- Holds a sliding stop dog down in its channel at the rear of a robot's base. 400 a year.
- Datum: the middle of the channel, at the level of the seat on either side of it.
- Seat: flat cast iron, 140 mm wide and 408 long between two posts. The channel in it is 76.4 wide and 20 deep, along the 408.
- Dog: a foot 76 wide, 100 long and 19.6 high, with a nose 52 wide and 44 long standing up from it.
- The dog slides 52 mm either way, then up to 92 more while it crushes a 50.8 mm tube. One tube lies at each end on the keeper's top face and must be held there, 12 mm from the post.
- In a crash the lug pushes the nose with 98 kN, 45 mm above the tube's axis. The dog tips, and the foot's trailing edge lifts with about 44 kN.
- Oil mist and dust.

The foot must stay down while the nose runs 144 mm each way, so this is a flat frame: 140 × 404 mm with a slot of 56 × 360. The slot leaves 2 mm beside the nose and laps the foot by 10 mm on each side. The nose's end comes to 166 mm from the middle, inside the slot's 180.

I laser-cut it from 12.7 mm S355. The 44 kN splits into 22 a side. Where the lifting edge passes a screw, that acts about 12 mm from the edge of the head. Spread over 60 mm of the strip, it bends it to 22,000 × 12 / (60 × 12.7² / 6) = 164 MPa, under half of yield.

Midway between two screws is worse. There the strip beside the slot, 42 mm wide, is a beam held at screws 84 mm apart, and bends to 22,000 × 84 / 8 / (42 × 12.7² / 6) = 205 MPa. The load lies 16 mm inside the strip's middle, so it also twists the strip, to 11,000 × 16 / (0.27 × 42 × 12.7²) = 96 MPa in shear. Together that is √(205² + 3 × 96²) = 264 MPa, against a yield of 355: the strip holds, with a quarter to spare.

Ten M12 screws, five a side at 84 mm pitch, hold it, so the lifting edge is never more than 42 mm from one. The closed ends carry an M6 thread each, 192 mm from the middle, for the tubes' screws. The plate is blackened.

The part in CadQuery (millimetres):

```python
"""Stop keeper."""

import cadquery as cq

CLEAR = {3: 3.4, 4: 4.5, 5: 5.5, 6: 6.6, 8: 9, 10: 11, 12: 13.5, 16: 17.5, 20: 22}
SIDES = (-1, 1)

STOP_BLOCK = (140, 480)
DOG_NOSE = (52, 44, 117)
DOG_TRAVEL = 52
CRUSH_LENGTH = 130
KEEPER_THICKNESS = 12.7
POST_Y = DOG_NOSE[1] / 2 + DOG_TRAVEL + CRUSH_LENGTH
CRUSH_SCREW = 12  # from the post; the first fold starts at its hole
KEEPER_BOLTS = [(side * 54, y) for side in SIDES for y in range(-168, 169, 84)]


def oblong(a, b, radius):
    return cq.Workplane("XY").rect(a, b).extrude(KEEPER_THICKNESS).edges("|Z").fillet(radius)


def keeper_sheet():
    """Holds the stop dog down in its channel"""
    return oblong(STOP_BLOCK[0], 2 * POST_Y - 4, 6).cut(
        oblong(DOG_NOSE[0] + 4, 2 * (POST_Y - 2 * CRUSH_SCREW), 4)
    )


def make_stop_keeper():
    return (
        keeper_sheet()
        .copyWorkplane(cq.Workplane("XY", origin=(0, 0, KEEPER_THICKNESS)))
        .pushPoints(KEEPER_BOLTS)
        .hole(CLEAR[12])
        .copyWorkplane(cq.Workplane("XY", origin=(0, 0, KEEPER_THICKNESS)))
        .pushPoints([(0, side * (POST_Y - CRUSH_SCREW)) for side in SIDES])
        .hole(6)
    )


result = make_stop_keeper()
```
